- Closes a small suction fan for life and leads air into its eye.
- Datum: fan axis, and the rim of the scroll at z 0; z up.
- Scroll of glass-filled polypropylene, rim 1.7 mm wide. Inner outline, as corners with radii: (33.6, −2), (33.6, 34.5, r31), (−38, 34.5, r35), (−38, −41, r37), (20, −41, r45), (67, 1.4, r9.5), (53.6, 16.2, r9.5).
- Impeller: 62 mm across, open blades from radius 15 outward, their tops at z −0.6; 15,000 rpm.
- A deck above has a 34.4 mm hole for the inlet, its top at z 4.9. A foam ring, 2.2 mm thick, seals round the inlet against a deck face at z 3.5.
- Pressure up to 1.5 kPa; damp air.
- 100,000 a year.

The lid never has to open, and the scroll is glass-filled polypropylene. I mould the lid in the same material, so the two can be welded airtight without screws or a gasket. A flat plate would touch the rim over its whole 1.7 mm, heat slowly and melt in patches, which could leak. So a pointed ridge 0.5 mm high and 1 mm wide runs under the plate, all along the middle of the rim. In ultrasonic welding it melts first, from its tip, and joins plate and rim all round. The lid is pressed down by the ridge's full 0.5 mm, and surplus melt runs out at the rim's edges. The heights below are those of the welded lid.

It is a 2 mm plate that follows the scroll's outer edge. The foam ring lies on it and is squeezed from 2.2 to 1.5 mm under the deck. Below the plate a land 1 mm deep drops into the scroll and locates the lid for welding. Over the impeller the land would reach below the blade tops, so it is cut away to 64 mm diameter. That leaves 0.6 mm above the blades, close enough to limit leakage across them.

The inlet's bore is 30 mm, matching the radius of 15 mm where the blades begin. Its collar is 34 mm outside and rises through the deck's hole to z 4.9, so it centres the foam ring.

The part in FreeCAD (millimetres):

```python
"""Fan lid. The scroll's rim, z 0 in the brief, lies at z 49.6 here."""

import math
import FreeCAD as App
import Part
from FreeCAD import Vector

THIN = 2
DRAFT = 0.6
DECK = 54.5
FAN_D = 62
EYE_D = 30
SCROLL_Z = (36.5, 49.6)

# Corners (x, y) or (x, y, radius), counterclockwise. The rounded ones are all convex
SCROLL = [(33.6, -2), (33.6, 34.5, 31), (-38, 34.5, 35), (-38, -41, 37), (20, -41, 45), (67, 1.4, 9.5), (53.6, 16.2, 9.5)]


def scroll(grow, z):
    """The scroll's outline, grown outwards, at height z."""
    points = [Vector(c[0], c[1], z) for c in SCROLL]
    runs = []
    for k, corner in enumerate(SCROLL):
        before = (points[k] - points[k - 1]).normalize()
        after = (points[(k + 1) % len(points)] - points[k]).normalize()
        out = Vector(before.y + after.y, -before.x - after.x, 0) * (1 / (1 + before.dot(after)))
        at = points[k] + out * grow
        if len(corner) == 2:
            runs.append([at])
            continue
        radius = corner[2] + grow
        half = math.acos(before.dot(after)) / 2
        reach = radius * math.tan(half)
        middle = at + (after - before).normalize() * (radius * (1 / math.cos(half) - 1))
        runs.append([at - before * reach, middle, at + after * reach])
    edges = []
    for run, following in zip(runs, runs[1:] + runs[:1]):
        if len(run) == 3:
            edges.append(Part.Arc(*run).toShape())
        edges.append(Part.LineSegment(run[-1], following[0]).toShape())
    return Part.Wire(edges)


under = SCROLL_Z[1]
slope = math.tan(math.radians(DRAFT))

plate = Part.Face(scroll(THIN - 0.1, under)).extrude(Vector(0, 0, THIN))
plug = Part.Face(scroll(0, under)).extrude(Vector(0, 0, -1))
plug = plug.cut(Part.makeCylinder(FAN_D / 2 + 1, 1, Vector(0, 0, under - 1)))

# A ridge melts to weld the lid. It follows the middle of the rim, which the scroll's draft puts 1 mm outside the outline
taper = 0.5 * math.tan(math.radians(42))
ridge = Part.makeLoft([scroll(1.5, under), scroll(1.5 - taper, under - 0.5)], True, True)
ridge = ridge.cut(Part.makeLoft([scroll(0.5, under), scroll(0.5 + taper, under - 0.5)], True, True))

height = DECK - under - THIN
collar = Part.makeCone(EYE_D / 2 + 2, EYE_D / 2 + 2 - height * slope, height, Vector(0, 0, under + THIN))
eye = Part.makeCone(EYE_D / 2, EYE_D / 2 + (DECK - under) * slope, DECK - under, Vector(0, 0, under))

result = plate.fuse(plug).fuse(ridge).fuse(collar).cut(eye).removeSplitter()
Part.show(result)
```
